- Corner upright of a rectangular sheet-steel lantern, and also its foot. Four per lantern, 4,000 a year.
- Datum: the ground, and the vertical line where the outer faces of two walls would meet at a right angle.
- Wall sheets, 0.6 mm thick, are joined to the post's inside. The lowest starts 18 mm above the ground; they end 6.8 mm short of the datum line, but those at floor level only 1.8 mm short.
- Glass panes end 6.3 mm short of that line. The post must hide their edges, yet leave the window wide.
- The roof's underside slopes up inward at 53 degrees on both sides. Its eave is 303 mm above the ground and 6.7 mm outside the wall faces.
- At one end of the lantern, hinge leaves and a door catch are tacked to the posts.
- Load: about 23 N of pull when the lantern is snatched up.

Strength hardly matters here: 23 N over some 36 mm² of steel is under 1 MPa. What sets the section is joining. A 16 mm face laps each wall sheet by at least 8 mm, enough for a spot weld, and covers the glass by 8.5 mm.

I fold the post from a laser-cut strip of DC01 to a plain angle with a 1.3 mm inside radius. The sheet is 1.2 mm, twice the walls' thickness, because hinge leaves and a catch are tacked to it and thin sheet burns through easily.

The post is 310.3 mm long. At that height its outer faces, 5.5 mm inside the eave, just touch the sloping roof, so the top can be cut square and tacked there. The same angle runs on below the walls as an 18 mm foot, with no separate piece to attach.

The model, in CadQuery:

```python
"""Post, upright. The origin is at half its height, 155.1 mm above the ground, where the post's own
outer faces would meet: 1.21 mm outside the wall faces on both sides. X and Y run inward along the walls."""

from math import cos, radians, sin
import cadquery as cq

POST_T, POST_R = 1.21, 1.3                  # sheet thickness and inside bend radius
POST_FACE = 16
EAVE_Z = 303
OVERHANG = 5.5
SLOPE = 53
SIN, COS = sin(radians(SLOPE)), cos(radians(SLOPE))
POST_H = EAVE_Z + OVERHANG * SIN / COS      # up to the roof's underside

inside = (
    cq.Workplane("XY", origin=(POST_T, POST_T, 0))
    .box(POST_FACE, POST_FACE, POST_H, centered=(False, False, True))
    .edges("|Z and <X and <Y")
    .fillet(POST_R)
)

result = (
    cq.Workplane("XY")
    .box(POST_FACE, POST_FACE, POST_H, centered=(False, False, True))
    .edges("|Z and <X and <Y")
    .fillet(POST_R + POST_T)
    .cut(inside)
)
```
